Carrier for a drone's battery, which also holds up the spray lance. Datum: its centre, y to the rear.

The battery is 172 × 236 × 84 mm and weighs 6 kg. It lies on two foam strips, 30 × 200 × 6 mm, at x = ±56, and must not slide out forward or back by itself; the user lifts it a little by the handle on its rear end and draws it out to the rear. Two 25 mm straps at y = ±75 pass close to its sides and under the carrier. Four supports below take M4 screws at (±88, ±104). The lance's hanger is screwed on from above by M4 at x = −6, y = −108, −50 and 108.

Battery, lance and hose pull with about 450 N in a gust. There is room for 197 mm of width and 410 of length. Water must run off. 300 a year.

A flat plate with two edges turned up does the job, so I cut it by laser from 5052-H32, which bends without cracking and stands wet service, and fold it twice.

It measures 190 × 250 mm and is 2.5 mm thick. The lips at front and rear stand 14 mm high from the underside. The battery rests 8.5 mm up on its foam, so each lip stops it over 5.5 mm, and a small lift frees it. It has 4.5 mm of play at each end.

Strap slots of 30 × 4 mm lie at x = ±86.75, right beside the battery. Fifty-one slots of 5 × 40 mm drain and lighten the floor. Their three rows leave solid bars between them, and the hanger's middle screw sits in one of these. All screw holes are 4.5 mm. A 30 mm finger hole lies near the rear, but it's no use for lifting: the rear strap runs under it up to y = 87.5 and the hanger, 8 mm thick, crosses it, which leaves a gap of 11.5 mm at most. The battery is lifted by its handle, so the hole can be left out.

CAD program (build123d, mm):

```python
"""Tray."""

from math import cos, radians, sin, tan
from build123d import *

CLEAR = {3: 3.4, 4: 4.5, 5: 5.5, 6: 6.6, 8: 9}  # ISO 273 medium clearance holes
TRAY_RAIL_X = 110
P_CLIP_SCREW = 22
TRAY_T, TRAY_W, TRAY_L, TRAY_Y, TRAY_LIP, TRAY_BEND_R = 2.5, 190, 250, -10, 14, 3
TRAY_SLOT, TRAY_SLOT_PITCH, TRAY_SLOT_COUNT, TRAY_SLOT_Y = (5, 40), (9, 60), (17, 3), -20
TRAY_GRIP_D, TRAY_GRIP_Y = 30, 84
TRAY_CLIP_Y = 104
BATTERY_SIZE = (172, 236, 84)
STRAP_YS = (-75, 75)
STRAP_WEB = 1.5
STRAP_SLOT = (30, 4)
PIVOT_Y = -99
HANGER_T = 8
HANGER_X = -2
HANGER_SCREWS = (-19, 39, 197)
CORNERS = [(1, 1), (-1, 1), (-1, -1), (1, -1)]  # signs of x and y


def angle_section(foot, height, t, radius, lean=0):
    """A bent angle in XZ: the foot runs along -x from the heel at the origin, the upright leans over it."""
    up, inward = Vector(-sin(radians(lean)), cos(radians(lean))), Vector(-cos(radians(lean)), -sin(radians(lean)))
    crook = Vector(-t * tan(radians(45 + lean / 2)), t)
    with BuildSketch(Plane.XZ) as section:
        Polygon((-foot, 0), (0, 0), up * height, up * height + inward * t, crook, (-foot, t), align=None)
        fillet(section.vertices().sort_by_distance((0, 0, 0))[0], radius + t)
        fillet(section.vertices().sort_by_distance(crook)[0], radius)
    return section.sketch


TRAY_SCREWS = [(sx * (TRAY_RAIL_X - P_CLIP_SCREW), sy * TRAY_CLIP_Y) for sx, sy in CORNERS] + [(HANGER_X - HANGER_T / 2, PIVOT_Y - TRAY_Y + y) for y in HANGER_SCREWS]


def tray_cutouts():
    """Rows of slots, a finger hole, and the slots of the straps."""
    with BuildSketch() as cutouts:
        with Locations((0, TRAY_SLOT_Y)), GridLocations(*TRAY_SLOT_PITCH, *TRAY_SLOT_COUNT):
            SlotOverall(TRAY_SLOT[1], TRAY_SLOT[0], rotation=90)
        with Locations((0, TRAY_GRIP_Y)):
            Circle(TRAY_GRIP_D / 2)
        with Locations(*[(side * (BATTERY_SIZE[0] + STRAP_WEB) / 2, y) for side in (-1, 1) for y in STRAP_YS]):
            SlotOverall(*STRAP_SLOT, rotation=90)
        with Locations(*TRAY_SCREWS):
            Circle(CLEAR[4] / 2)
    return cutouts.sketch


with BuildPart() as tray:
    for way in (-90, 90):
        extrude(Rot(0, 0, way) * Pos(TRAY_L / 2, 0, 0) * angle_section(TRAY_L / 2, TRAY_LIP, TRAY_T, TRAY_BEND_R), amount=TRAY_W / 2, both=True)
    extrude(tray_cutouts(), amount=TRAY_T, mode=Mode.SUBTRACT)

result = tray.part
```
